A small fan's rotor turns on this shaft at 12,400 rpm for five years. With the fan's outlet face as zero and a label closing it, two ball bearings of 3 mm bore sit at 3 to 7 mm and 20.5 to 24.5 mm; the upper inner ring must slide so that a spring can load it, and a 0.4 mm thick circlip for a 3 mm shaft bears on the lower ring's outer side against about 4.4 N. A steel cup with a 3.07 mm hole is pressed on at 28.5 to 29.5 mm, and the plastic hub is moulded round the end above it, with its outer face at 34.5 mm. The yearly need is 200,000.

Two fits on one bar decide the shape. The journal is 2.99 mm, so the inner rings slide and the spring's load reaches them. From 28.3 mm upwards the seat is 3.1 mm, which gives the cup 0.03 mm of press and centres it. The cup passes the whole journal freely before it meets the seat.

The circlip's groove is 2.8 mm in diameter and runs from 2.6 to 3.1 mm, so the clip can lie flat on the bearing at 3 mm. Its flank has 0.86 mm² for 4.4 N, only 5 MPa. The shaft ends at 1.2 mm, clear of the label, and at 33.4 mm, buried under 1.1 mm of hub. The chamfered lower end leads the rings, the clip and the cup onto the journal. A square step up to the seat would stand 0.015 mm a side proud of the cup's hole, and its hardened edge could shave the hole and loosen the press. So the shaft tapers from 2.99 to 3.1 mm between 28 and 28.3 mm; the cup, from 28.5 mm, sits on the full seat.

Stainless 420 can be hardened against wear from the rings and doesn't rust in damp air. It is cut from drawn rod, turned, hardened, then ground on journal, taper and seat.

CAD program (CadQuery, mm):

```python
"""Shaft."""

import cadquery as cq

SHAFT_D, SHAFT_Z, SHAFT_CHAMFER, SEAT_D, SEAT_Z = 3, (1.2, 33.4), 0.3, 3.1, 28
SEAT_LEAD = 0.3  # length of the taper that leads the cup's hole onto the seat
GROOVE_D = 2.8
GROOVE_W = 0.5
CLIP_T = 0.4
JOURNAL_D = SHAFT_D - 0.01  # slides in the inner rings, so that the spring can load them
BEARING_ZS = (3, 20.5)


def ring(outside, bore, height):
    return cq.Workplane("XY").circle(outside / 2).circle(bore / 2).extrude(height)


# what is ground away round the journal and the taper; the taper's line runs on past the seat's surface, for a clean cut
journal_room = (
    cq.Workplane("XZ")
    .polyline([(JOURNAL_D / 2, 0), (SHAFT_D, 0), (SHAFT_D, SEAT_Z + 2 * SEAT_LEAD), (SEAT_D - JOURNAL_D / 2, SEAT_Z + 2 * SEAT_LEAD), (JOURNAL_D / 2, SEAT_Z)])
    .close()
    .revolve(360, (0, 0, 0), (0, 1, 0))
)

shaft = (
    cq.Workplane("XY", origin=(0, 0, SHAFT_Z[0]))
    .circle(SEAT_D / 2)
    .extrude(SHAFT_Z[1] - SHAFT_Z[0])
    .edges("%CIRCLE")
    .chamfer(SHAFT_CHAMFER)
    .cut(journal_room)
    .cut(ring(2 * SHAFT_D, GROOVE_D, GROOVE_W).translate((0, 0, BEARING_ZS[0] - CLIP_T)))
)

result = shaft
```
